A small folding handle is bent from 0.7 mm stainless wire, and its two ends meet, 0.1 apart, in the middle of a top bar 13.2 mm wide between the legs' centres. This piece has to join the ends and give a fingertip something to pull, with up to 12.5 N across the bar. The bar is straight for 11.8 mm, and its centre lies 0.8 above the roof of the module that it folds onto. The handle is used at 0 to 70 °C, and 200,000 are needed a year.

The joint lies where the bar bends most. With the pull spread over a 3.5 length, the moment is 6.25 x 6.6 - 6.25 x 0.875 = 36 N·mm, and the sleeve carries all of it. A plastic grip of this size would see over 200 MPa and break, so it is hard-drawn 304 stainless tube.

It starts as needle tube, 1.3 across with a 0.8 bore, so it slides over the wire with 0.1 of play. It is cut, deburred and blackened, then swaged until the bore closes on the wire. That leaves 1.24 outside, with a section modulus of 0.169 mm³ and 212 MPa at full pull. It clears the roof by 0.18.

A length of 3.5 gives each wire end 1.7 of grip. The outer edges are rounded 0.08 for the finger.

The model, in CadQuery:

```python
"""Grip sleeve."""

from math import sqrt
import cadquery as cq

WIRE = 0.7
TUBE_D, TUBE_BORE, SLEEVE_L, SLEEVE_R = 1.3, 0.8, 3.5, 0.08
SLEEVE_D = sqrt(TUBE_D**2 - TUBE_BORE**2 + WIRE**2)  # the tube, swaged onto the wire

# Blackened steel, not plastic: swaged over both ends of the wire, it closes the frame in place of a butt weld
result = (
    cq.Workplane("YZ")
    .circle(SLEEVE_D / 2)
    .extrude(SLEEVE_L / 2, both=True)
    .faces("<X or >X")
    .edges()
    .fillet(SLEEVE_R)
    .cut(cq.Workplane("YZ").circle(WIRE / 2).extrude(SLEEVE_L, both=True))
)
```
